- Encloses the 230 V wiring under a wafer heater. Datum: centre of the underside.
- Below: 54 mm column face, four M4 at 45° on 20 mm radius; cable bracket, two M4 at (52, ±6), screwed from inside.
- Four heat-break tubes, 9.9 mm across, at (±14.5, ±37.5); M4 screws through them pull up on the underside, 420 N each.
- Lid at z = 26; four 20 mm standoffs, M3 studs, at (±38, ±46).
- Cable grommet at (35.5, −3): 10 mm hole, 1.5 mm web.
- Earth screw M4 at (48, −28), on bare metal; terminal block M2.5 at (44, 19); tie mounts M3 at 58 mm radius, 60° and 120°.
- Through the wall: fuse holder M12 at 150°, gland M8 at 205°, both on flat seats at z = 14.5; 6 mm plunger at 180°, z = 17.
- Outside: a cover with a 138 mm opening.
- Floor near 45 °C. Twenty a year.

A cup 137 mm across, turned from aluminium, clears the cover by 0.5 mm all round and spreads the heat that leaks down. The 6 mm floor makes the standoffs exactly level with the rim, so the lid rests on both, and gives the M4 column screws 1.5 diameters of thread.

Sockets 1.5 mm deep locate the tubes. Each tube pushes down where its screw pulls up, so the 420 N squeezes the floor and does not bend it. The bracket screws are countersunk. The grommet sits in a pocket that thins the floor to 1.5 mm.

The wall is 3 mm thick and round, which would not seat a fuse holder or gland. Two panels are milled flat on both faces to 2.4 mm. The wall holes are drilled in a jig. Black anodising insulates, so the earth screw has a spot face that is masked. The lid is steel, lies over the mains wires and is earthed only through its standoffs. Their four M3 holes are masked too, so that the studs grip bare threads; in anodised ones a chafed wire could leave the lid live.

CAD program (OpenSCAD, mm):

```openscad
// Housing.

$fn = 96;

EDGE = 0.4;  // edge break
CLEAR_4 = 4.5;  // clearance hole
BASE_H = 32;
BASE_SCREW_R = 20;
HOUSING_D = 137;
HOUSING_BORE = 131;
HOUSING_FLOOR = 6;
HOUSING_FILLET = 1;
SINK_D = 9.2;
GROMMET_AT = [35.5, -3];
GROMMET_HOLE = 10;
GROMMET_WEB = 1.5;
GROMMET_SPOT = 16;
EARTH_AT = [48, -28];
EARTH_SPOT = 10;  // spot face for the toothed washer
STANDOFF_X = 38;
STANDOFF_Y = 46;
STANDOFF_H = 20;
FUSE_ANGLE = 150;  // fuse holder and sensor gland sit in flat panels of the rear wall
LEAD_ANGLE = 205;
PANEL_HOLES = [[FUSE_ANGLE, 12.2], [LEAD_ANGLE, 8.2]];
PANEL_R = 68;
PANEL_T = 2.4;
PANEL_W = 18;
PANEL_CORNER = 5;
PANEL_Z = 14.5;
TIE_R = 58;  // two saddles with cable ties hold the wires
TIE_ANGLES = [60, 120];
HOUSING_H = HOUSING_FLOOR + STANDOFF_H;
BLOCK_GAP = 3;
BARRIER_X = 14.5;
BARRIER_Y = 37.5;
SOCKET_D = 10;  // sockets locate the lower ends of the heat-break tubes
SOCKET_DEPTH = 1.5;
CUTOUT_Z = 8;
BRACKET_X = 64;
FOOT_SCREW_X = -12;
FOOT_PITCH = 12;
TOOTHED_T = 0.5;
TERMINAL_AT = [44, 19];
PLUNGER_HOLE = 6.3;
FLOOR_Z = BASE_H + HOUSING_FLOOR;
BLOCK_Z = FLOOR_Z + BLOCK_GAP;
PLUNGER_Z = BLOCK_Z + CUTOUT_Z;
eps = 0.01;

function polar(radius, angle) = [radius * cos(angle), radius * sin(angle)];
function corners(x, y) = [for (i = [-1, 1], j = [-1, 1]) [i * x, j * y]];

PLATEN_SCREWS = corners(BARRIER_X, BARRIER_Y);
BASE_SCREWS = [for (angle = [45:90:315]) polar(BASE_SCREW_R, angle)];
STANDOFFS = corners(STANDOFF_X, STANDOFF_Y);  // threads masked from the anodising: they earth the lid
SADDLES = [for (angle = TIE_ANGLES) polar(TIE_R, angle)];
BRACKET_SCREWS = [for (side = [-1, 1]) [BRACKET_X + FOOT_SCREW_X, side * FOOT_PITCH / 2]];

module shell() {
    r = HOUSING_D / 2;
    bore = HOUSING_BORE / 2;
    rotate_extrude($fn = 360)
        polygon(concat(
            [
                [0, 0],
                [r - EDGE, 0],
                [r, EDGE],
                [r, HOUSING_H - EDGE],
                [r - EDGE, HOUSING_H],
                [bore, HOUSING_H]
            ],
            [for (a = [0:-5:-90])
                [bore - HOUSING_FILLET, HOUSING_FLOOR + HOUSING_FILLET]
                    + HOUSING_FILLET * [cos(a), sin(a)]],
            [[0, HOUSING_FLOOR]]
        ));
}

// Floor holes start at z = 0 and go down through the floor.
module hole(d) {
    translate([0, 0, -HOUSING_FLOOR - eps])
        cylinder(d = d, h = HOUSING_FLOOR + 2 * eps);
}

module counterbore_hole(d, bore_d, depth) {
    hole(d);
    translate([0, 0, -depth])
        cylinder(d = bore_d, h = depth + eps);
}

module countersink_hole(d, sink_d) {
    hole(d);
    translate([0, 0, -sink_d / 2])
        cylinder(r1 = 0, r2 = sink_d / 2 + eps, h = sink_d / 2 + eps);
}

module floor_holes() {
    for (p = BRACKET_SCREWS)
        translate(p) countersink_hole(CLEAR_4, SINK_D);
    for (p = PLATEN_SCREWS)
        translate(p) counterbore_hole(CLEAR_4, SOCKET_D, SOCKET_DEPTH);
    translate(GROMMET_AT)
        counterbore_hole(GROMMET_HOLE, GROMMET_SPOT, HOUSING_FLOOR - GROMMET_WEB);
    translate(EARTH_AT)
        counterbore_hole(4, EARTH_SPOT, TOOTHED_T);
    for (p = BASE_SCREWS)
        translate(p) hole(4);
    for (p = concat(STANDOFFS, SADDLES))
        translate(p) hole(3);
    translate(TERMINAL_AT) hole(2.5);
}

// both faces of a panel
module panel_faces() {
    linear_extrude(STANDOFF_H + eps)
        for (side = [-1, 1])
            translate([PANEL_R - PANEL_T / 2 + side * (PANEL_T / 2 + PANEL_CORNER), 0])
                hull()
                    for (y = [-PANEL_W / 2, PANEL_W / 2])
                        translate([0, y]) circle(PANEL_CORNER);
}

difference() {
    shell();
    translate([0, 0, HOUSING_FLOOR]) {
        floor_holes();
        for (panel = PANEL_HOLES)
            rotate(panel[0]) panel_faces();
    }
    for (panel = PANEL_HOLES)
        rotate(panel[0])
            translate([PANEL_R + eps, 0, PANEL_Z])
                rotate([0, -90, 0])
                    cylinder(d = panel[1], h = 2 * PANEL_T + eps);
    translate([-HOUSING_D / 2 - eps, 0, PLUNGER_Z - BASE_H])
        rotate([0, 90, 0])
            cylinder(d = PLUNGER_HOLE, h = 2 * PANEL_T + eps);
}
```
